Squeezed by a gloved palm, this lever unlocks the gate of a fall-arrest hook; released, it blocks the gate. Datum: its pivot, y up along the lever at rest, x towards the palm.

- Turns 14° astride a 10 mm shank, on a 6.42 mm pin with a 4.92 mm tail. The body stops it at (7.7, 13.3) at rest and, pressed, at (-3.7, -46.5).
- Blocks two gate wings, 1.5 mm thick and 10.8 mm apart inside. Their end faces, 7.2 mm long, are centred at (-27.5, -18.5) and face the pivot but for a 2.8° lean. Each pushes with 1.6 kN.
- The open gate, 19.8 mm wide outside and 16.8 mm inside, passes between the lever's sides and outside whatever blocks the wings.
- Spring coils on the pin reach 6 mm radius and 10 mm from mid-plane. Their tips press at (7.7, -15), with up to 430 N mm.
- Hand force: at most 20 N at mid-grip.
- Outdoors; 30,000 yearly.

The lever is a channel of 1.5 mm 420 stainless strip, cut and formed in a progressive die, folded over a mandrel and hardened. Its web is the palm pad and runs 58.5 mm below the pivot, so 430 N mm takes 430 / 29 ≈ 15 N at the middle of that length.

The channel is 23.4 mm wide: its cheeks clear the gate by 0.3 mm a side and leave room for the spring's coils. From each cheek a finger steps inward into the plane of the gate's wings. It ends 0.3 mm short of the wing, on a matching arc, so the push runs through the pivot and squeezes the finger's end at about 1,600 / (7.2 x 1.5) ≈ 150 MPa. A rib 0.7 mm high runs out through its end and stiffens it.

The step is stressed harder. The finger lies 4.8 mm inside the cheek, so the push also bends the step, by 1,600 x 4.8 ≈ 7,700 N mm. The shank stops the finger's end from moving inward and the rivet's head stops the cheek from moving outward; the step lies midway between them, so each side of it takes about half. Across the push it is 15 mm wide, which makes 3,850 / (15 x 1.5² / 6) ≈ 680 MPa, about half the yield strength of hardened 420.

The 7.2 mm overlap at 33 mm radius clears within 12.5°, inside the 14° stroke. The pivot holes are 6.5 and 5 mm, for a shouldered rivet. Each cheek has a round dimple near its foot.

The part in CadQuery (millimetres):

```python
"""Palm lever."""

from math import cos, radians, sin, tan
import cadquery as cq

GATE_PIVOT = (-11, 26)
GATE_LEAN = 30
LEVER_PIVOT = (33, 80)
LEVER_LEAN = -4
LEVER_WEB = 9.2
SHANK_T = 10
LEVER_T = 1.5
BEND = 1.5  # inside radius of every bend, in thicknesses
LEVER_W = 23.4
LOCK_FLOOR = SHANK_T / 2 + 0.4  # inner face of the wings and of the fingers, which slide on the shank's milled faces


def turned(origin, angle, x, y):
    a = radians(angle)
    return origin[0] + x * cos(a) - y * sin(a), origin[1] + x * sin(a) + y * cos(a)


def by_gate(x, y):
    """Where a point of the gate lies on the body."""
    return turned(GATE_PIVOT, GATE_LEAN, x, y)


def on_lever(x, y):
    """Where a point of the body lies on the lever at rest."""
    return turned((0, 0), -LEVER_LEAN, x - LEVER_PIVOT[0], y - LEVER_PIVOT[1])


LEVER_TOP, LEVER_FOOT = 13.3, -58.5  # the ends of the lever's web
BORE_D = 6.5
LOCK_AT, LOCK_FROM, LOCK_TO, LOCK_GAP = 32, 21.2, 28.4, 0.3
LOCK_R, LOCK_BOW = 33, 0.25  # the lock faces are arcs round the lever's pivot
LOCK_RAMP = 0.35  # both lean by under 3 degrees, which locks itself: the finger enters with this much more gap, and takes it up as it drops
LOCK = [(LOCK_AT + LOCK_BOW + LOCK_RAMP / 2, LOCK_FROM, 0.8), (LOCK_AT, (LOCK_FROM + LOCK_TO) / 2, LOCK_R), (LOCK_AT + LOCK_BOW - LOCK_RAMP / 2, LOCK_TO, 0.8)]
RIB_H = 0.7
LEVER_JOGGLE_AT, LEVER_JOGGLE_LEAN, LEVER_JOGGLE_ANGLE = -7.2, -13, 62
FINGER_END = [(*on_lever(*by_gate(x + LOCK_GAP, y)), r) for x, y, r in LOCK[::-1]]
LEVER_SIDE = [(12, LEVER_FOOT, 0), (12, LEVER_TOP, 0), (-9.3, LEVER_TOP, 0), *FINGER_END, (-10.9, -13.6, 2.2), (-12.4, -28, 30),
              (-23.5, -57.5, 8.5), (-13, -61.7, 8), (4, -61.5, 3), (7.5, LEVER_FOOT, 0)]
FINGER_RIB = (-24.3, -16.3), 36, 11.4, 3.2  # open at the lock face, clear of the joggle
DIMPLE_AT, DIMPLE_D, DIMPLE_H = (-6.4, -57.6), 3.5, 1  # clear of the edge
TAIL_HOLE_D = 5


def rounded(corners, plane="XY"):
    """A closed wire through corners (x, y, radius), the first of them sharp."""
    line = cq.Workplane(plane).moveTo(*corners[0][:2])
    for before, (x, y, r), after in zip(corners, corners[1:], corners[2:] + corners[:1]):
        if r == 0:
            line = line.lineTo(x, y)
            continue
        corner = cq.Vector(x, y)
        back = (cq.Vector(*before[:2]) - corner).normalized()
        ahead = (cq.Vector(*after[:2]) - corner).normalized()
        half = back.getAngle(ahead) / 2
        start = corner + back * (r / tan(half))
        middle = corner + (back + ahead).normalized() * (r / sin(half) - r)
        end = corner + ahead * (r / tan(half))
        line = line.lineTo(start.x, start.y).threePointArc((middle.x, middle.y), (end.x, end.y))
    return line.close()


def folded(block, profile, t):
    """Sheet laid inside the faces of a block, as far as they lie in the profile, with its edges square to the sheet."""
    outward = cq.Vector(0.1, 0, 1)  # the web faces +x, all else faces up
    strips = []
    for face in block.faces().vals():
        for skin in face.intersect(profile.val()).Faces():
            depth = -t if skin.normalAt().dot(outward) > 0 else t
            strips.append(cq.Solid.makeSolid(skin.thicken(depth).Shells()[0]))
    return cq.Workplane(obj=strips[0].fuse(*strips[1:]).clean())


def dimple(z):
    """A dimple, sunk from this level."""
    return (
        cq.Workplane("XY", origin=(*DIMPLE_AT, z))
        .circle(DIMPLE_D / 2 + DIMPLE_H)
        .workplane(offset=-DIMPLE_H)
        .circle(DIMPLE_D / 2)
        .loft(ruled=True)
    )


def rib(z):
    """A rib, raised from this level."""
    middle, angle, length, width = FINGER_RIB
    return (
        cq.Workplane("XY", origin=(*middle, z))
        .slot2D(length + 2 * RIB_H, width + 2 * RIB_H, angle)
        .workplane(offset=RIB_H)
        .slot2D(length, width, angle)
        .loft(ruled=True)
    )


# The near half: its side, and the part of it that belongs to the finger
side = rounded(LEVER_SIDE).extrude(LEVER_W)
front = (
    cq.Workplane("XY", origin=(-20, 0, 0))
    .box(40, 80, LEVER_W, centered=(True, True, False))
    .rotate((0, 0, 0), (0, 0, 1), LEVER_JOGGLE_LEAN)
)

# Palm pad and cheeks
section = [(LEVER_WEB, -5, 0), (LEVER_WEB, LEVER_W / 2, (BEND + 1) * LEVER_T), (-40, LEVER_W / 2, 0), (-40, -5, 0)]
channel = rounded(section, "XZ").extrude(200, both=True)
lever = folded(channel, side.cut(front), LEVER_T)
lever = lever.union(dimple(LEVER_W / 2 - LEVER_T).intersect(side)).cut(dimple(LEVER_W / 2))

# Fingers, stepped down into the planes of the gate's wings
first = LEVER_JOGGLE_AT - (BEND + 1) * LEVER_T * tan(radians(LEVER_JOGGLE_ANGLE / 2))
low = LOCK_FLOOR + LEVER_T
second = first - (LEVER_W / 2 - low) / tan(radians(LEVER_JOGGLE_ANGLE))
step = [(10, -5, 0), (10, LEVER_W / 2, 0), (first, LEVER_W / 2, (BEND + 1) * LEVER_T), (second, low, BEND * LEVER_T),
        (-40, low, 0), (-40, -5, 0)]
joggle = rounded(step, "XZ").extrude(200, both=True).rotate((0, 0, 0), (0, 0, 1), LEVER_JOGGLE_LEAN)
lever = lever.union(folded(joggle, side.intersect(front), LEVER_T))
lever = lever.union(rib(LOCK_FLOOR + LEVER_T).intersect(side)).cut(rib(LOCK_FLOOR))

lever = lever.union(lever.mirror("XY"))

# The near cheek takes the rivet's shank, the far one its tail
lever = lever.cut(cq.Workplane("XY").circle(BORE_D / 2).extrude(LEVER_W))
lever = lever.cut(cq.Workplane("XY").circle(TAIL_HOLE_D / 2).extrude(-LEVER_W))

result = lever
```
